Three 2 mm motor leads, side by side at 2.2 mm pitch, are pushed in from behind a stator and must come out upwards through a window in the housing, without touching the iron. The guide for them lies in a groove along the core's back, 9 mm wide with 0.5 mm corner radii, whose floor is 55.5 mm above the motor's axis. Measured from the core's rear end, the leads must rise 22 mm further forward, bent to no less than 6 mm radius. The housing's bore is 59.96 mm in radius; from 0.5 mm behind the core, a spigot of 58.8 mm inner radius takes its place. The housing goes on at 170 °C. One per motor, 10,000 a year.

Pushed leads need a track that turns them, so this is a trough with a curved ramp at its front. The ramp's 7 mm surface radius gives the leads' centres the required 6 mm. PPS-GF40 insulates and bears the hot housing; the open trough moulds without slides.

It is 8.8 mm wide, 0.1 mm clear of the groove on each side, with its lower edges chamfered to pass the corner radii. About 6.9 mm is left inside for leads that need 6.4 mm. The 0.85 mm floor keeps them off the iron.

Walls 4 mm high end 59.5 mm above the axis, under the housing's bore. The last 3 mm stand out behind the core and are only 2.85 mm high, to pass beneath the spigot. A small step under that end stops against the core and sets the ramp's place.

The model, in CadQuery:

```python
"""Lead duct. A trough for the three phase leads, Y rearward from the core's rear end, Z up from the groove's floor, 55.5 above the motor's axis. Leads that are pushed in from behind
climb its ramp and come out of the housing's window."""

import math
import cadquery as cq

MOULD_DRAFT = 0.6
LAMINATIONS = 100
LAMINATION_T = 0.5
CORE_AT = 26
CORE_L = LAMINATIONS * LAMINATION_T
LEAD_D = 2
LEAD_BEND = 6
DUCT_W, DUCT_WALL, DUCT_H, DUCT_OVER, DUCT_STOP, DUCT_CHAMFER = 8.8, 0.85, 4, 3, 1.3, 0.4  # it lines the channel, and stands out behind the core
LEAD_RISE_AT = 54


def lean(height, angle):
    return height * math.tan(math.radians(angle))


rise, ramp = LEAD_RISE_AT - CORE_AT - CORE_L, LEAD_BEND + LEAD_D / 2
front, low = rise - LEAD_D, DUCT_WALL + LEAD_D

duct = (
    cq.Workplane("XY")
    .moveTo(0, front)
    .rect(DUCT_W, DUCT_OVER - front, centered=(True, False))
    .extrude(DUCT_H, taper=MOULD_DRAFT)
    .faces("<Z")
    .edges("|Y")
    .chamfer(DUCT_CHAMFER)
)

bend = rise + LEAD_BEND
trough = (
    cq.Workplane("YZ")
    .moveTo(bend + CORE_L, DUCT_WALL)
    .lineTo(bend, DUCT_WALL)
    .threePointArc((bend - ramp, DUCT_WALL + ramp), (bend, DUCT_WALL + 2 * ramp))
    .lineTo(bend + CORE_L, DUCT_WALL + 2 * ramp)
    .close()
    .extrude(DUCT_W, both=True)
)
walls = (
    cq.Workplane("XY")
    .rect(DUCT_W - 2 * (DUCT_WALL + lean(2 * DUCT_H, MOULD_DRAFT)), 2 * CORE_L)
    .extrude(2 * DUCT_H, taper=-MOULD_DRAFT)
)
duct = duct.cut(trough.intersect(walls))

# low where it passes under the shield's spigot
duct = duct.cut(
    cq.Workplane("XY", origin=(0, 0, low)).box(2 * DUCT_W, 2 * DUCT_OVER, DUCT_H, centered=(True, False, False))
)

# stops on the core's end
duct = duct.union(
    cq.Workplane("XY", origin=(0, 0, -DUCT_STOP)).box(
        DUCT_W - 2 * DUCT_CHAMFER - 1, DUCT_STOP, DUCT_STOP, centered=(True, False, False)
    )
)

result = duct
```
